Design the body of a disposable dispensing syringe, 1,000,000 a year, in which an HDPE piston slides 50 mm without lubricant and gives 100 µL per millimetre within 1%, with water or ethanol at up to 3 bar and the filling readable in quarters. Measured from the piston's flat face when home, its sealing lip (11.42 mm across when free) lies 0.3 mm behind, its rod is 10.5 mm across, widening to 11 mm from 56 mm back, and a pin reaches 45.7 mm forward, tapering from 3.5 to 1.4 mm before a short point, with at most 70 µL left round it. A handle holds the body against 40 N by a 24 mm round flange between 69.5 and 73.3 mm behind that face and steadies it at 19.2 mm across over the 8 mm in front, while its outlet end must reach into a tube 39 mm deep and 3.6 mm wide at the bottom.

The dose asks for 100 mm² of bore, so the diameter is 11.3 mm. It stays parallel for 53 mm to keep all doses equal, then opens to 11.55 mm and a 17 mm mouth that lead the lip in.

Clear medical PP shows the liquid, resists ethanol and runs dry against HDPE. It is injection moulded over one core that draws out through the mouth. The nozzle is 45.5 mm long, and its passage, 3.8 to 1.7 mm across, leaves 0.15 mm round the pin, or about 58 µL.

The tube wall is at least 0.8 mm under the scale, where 3 bar gives 0.3 × 5.65/0.8 = 2.1 MPa. The flange is dished to 1.2 mm so that it cools evenly, and four ribs below it make up the 19.2 mm, less about 0.1 mm of draft at their far end. Five ticks stand 12.5 mm apart. They are only 0.1 mm deep, with sloping flanks, and strip from the mould without a slide.

The part in build123d (millimetres):

```python
"""Barrel, with heights from the outlet, mouth up; the piston's face is at FLOOR_Z, 46.7 mm, when home."""

from math import radians, tan
from build123d import *

STROKE = 50
DRAFT = 1
GATE_RECESS = 0.3  # keeps the gate scars off the faces that meet the handle
BARREL_L = 120
TUBE_D, TUBE_TOP_D = 13.1, 13.3  # a trace of draft frees the tube from its polished cavity
BORE_D, BORE_L = 11.3, STROKE + 3  # parallel where it measures, so that all doses are equal
ENTRY_D = 11.55  # behind that the bore has draft, which eases the lip in
FLOOR_T, SHOULDER_R, CORNER_R = 1.2, 0.8, 0.25
NOZZLE_L, NOZZLE_ROOT_D, NOZZLE_END_D, ROOT_R = 45.5, 5.9, 2.8, 0.5
NOZZLE_BORE_ROOT_D, NOZZLE_BORE_END_D = 3.8, 1.7
TIP_D, TIP_L = 1.2, 1.5
OUTLET_D, OUTLET_L = 0.6, 0.4
FLANGE_D, FLANGE_T, FLANGE_EDGE_R = 24, 3.8, 0.4
CONE_D, CONE_L = 18.2, 4
DISH_WALL = 1.2  # the flange is dished from above for an even wall
MOUTH_D, MOUTH_L, MOUTH_R = 17, 4.6, 1.2  # lead-in for the lip
NOTCH_W = 3  # two opposite notches in the flange's rim take the gates
RIBS, RIB_SPAN, RIB_L, RIB_T, RIB_SLOPE_L = 4, 19.2, 11.2, 0.9, 3
RIB_TURN, SCALE_TURN = -20, -95
TICKS, TICK_W, SPINE_W, LONG_TICK_ARC, SHORT_TICK_ARC = 5, 0.9, 0.4, 30, 18
MARK_DEPTH = 0.1
LIP_NOSE_L, LIP_BAND_L = 0.1, 0.1  # the band seals at the lip's free end, where it is softest
LIP_SETBACK = 0.15  # the face lands on the floor, and the lip stays clear of it
SLOPE = tan(radians(DRAFT))
FLOOR_Z = NOZZLE_L + FLOOR_T
FLANGE_Z = BARREL_L - FLANGE_T
CONE_Z = FLANGE_Z - CONE_L
DISH_Z = FLANGE_Z + DISH_WALL
BAND_Z = LIP_SETBACK + LIP_NOSE_L
LIP_Z = BAND_Z + LIP_BAND_L / 2
ZERO_Z = FLOOR_Z + LIP_Z  # the scale is read at the lip's band


def corners(sketch, *points):
    """The corners of a sketch that lie at the given points."""
    return [sketch.vertices().sort_by_distance(Vector(point))[0] for point in points]


def tube_wall(height):
    """The point of the tube's outline at a height."""
    return Vector(TUBE_D / 2 + (TUBE_TOP_D - TUBE_D) / 2 * (height - NOZZLE_L) / (CONE_Z - NOZZLE_L), 0, height)


def barrel_room():
    """The inside of the barrel, from the outlet to the dish of the flange."""
    dish_r = FLANGE_D / 2 - DISH_WALL
    throat, floor = (NOZZLE_BORE_ROOT_D / 2, FLOOR_Z), (BORE_D / 2, FLOOR_Z)
    mouth, dish = ((ENTRY_D / 2, DISH_Z - MOUTH_L), (MOUTH_D / 2, DISH_Z)), (dish_r, DISH_Z)
    with BuildPart() as room:
        with BuildSketch(Plane.XZ) as half:
            Polygon((0, 0), (OUTLET_D / 2, 0), (OUTLET_D / 2, OUTLET_L), (NOZZLE_BORE_END_D / 2, TIP_L), throat,
                    floor, (BORE_D / 2, FLOOR_Z + BORE_L), *mouth, dish,
                    (dish_r + (BARREL_L - DISH_Z) * SLOPE, BARREL_L), (0, BARREL_L), align=None)
            fillet(corners(half, throat, dish), ROOT_R)
            fillet(corners(half, floor), CORNER_R)
            fillet(corners(half, *mouth), MOUTH_R)
        revolve(axis=Axis.Z)
    return room.part


def scale_marks():
    """The scale: a round-bottomed spine, and long and short ticks in turn, 1.25 mL apart, with sloping flanks."""
    zero, spine = tube_wall(ZERO_Z), tube_wall(ZERO_Z + STROKE) - tube_wall(ZERO_Z)
    with BuildPart() as marks:
        with BuildSketch(Plane.XY.offset(ZERO_Z)):
            with Locations((zero.X + MARK_DEPTH, 0)):
                Ellipse(2 * MARK_DEPTH, SPINE_W / 2 + MARK_DEPTH)
        extrude(amount=spine.length, dir=spine.normalized())
        for i in range(TICKS):
            tick = zero + spine * i / (TICKS - 1)
            with BuildSketch(Plane.XZ):
                with Locations((tick.X, tick.Z)):
                    Trapezoid(TICK_W + 2 * MARK_DEPTH, 2 * MARK_DEPTH, 45, rotation=90)
            revolve(axis=Axis.Z, revolution_arc=SHORT_TICK_ARC if i % 2 else LONG_TICK_ARC)
    return marks.part.rotate(Axis.Z, SCALE_TURN)


room, marks = barrel_room(), scale_marks()
root, shoulder = (NOZZLE_ROOT_D / 2, NOZZLE_L), (TUBE_D / 2, NOZZLE_L)
cone = (TUBE_TOP_D / 2, CONE_Z), (CONE_D / 2, FLANGE_Z)
rim = (FLANGE_D / 2 - FLANGE_T * SLOPE, FLANGE_Z), (FLANGE_D / 2, BARREL_L)
with BuildPart() as rib_pair:
    with BuildSketch(Plane.XY.offset(FLANGE_Z)):
        Rectangle(RIB_SPAN, RIB_T)
    extrude(amount=-RIB_L, taper=DRAFT / 2)
    chamfer(rib_pair.edges().filter_by(Axis.Y).group_by(Axis.Z)[0], RIB_SLOPE_L)
with BuildPart() as barrel:
    # Nozzle, tube, cone and flange
    with BuildSketch(Plane.XZ) as half:
        Polygon((0, 0), (TIP_D / 2, 0), (NOZZLE_END_D / 2, TIP_L), root, shoulder, *cone, *rim, (0, BARREL_L),
                align=None)
        fillet(corners(half, root), ROOT_R)
        fillet(corners(half, *cone), CORNER_R)
        fillet(corners(half, shoulder), SHOULDER_R)
        fillet(corners(half, *rim), FLANGE_EDGE_R)
    revolve(axis=Axis.Z)
    # Ribs under the flange
    with PolarLocations(0, RIBS // 2, start_angle=RIB_TURN, angular_range=180):
        add(rib_pair.part)
    # Notches for the gates
    with BuildSketch(Plane.XY.offset(BARREL_L)):
        with PolarLocations(FLANGE_D / 2, 2):
            Rectangle(2 * GATE_RECESS, NOTCH_W)
    extrude(amount=-FLANGE_T, taper=-DRAFT, mode=Mode.SUBTRACT)
    # Bore and scale
    add(room, mode=Mode.SUBTRACT)
    add(marks, mode=Mode.SUBTRACT)

result = barrel.part
```
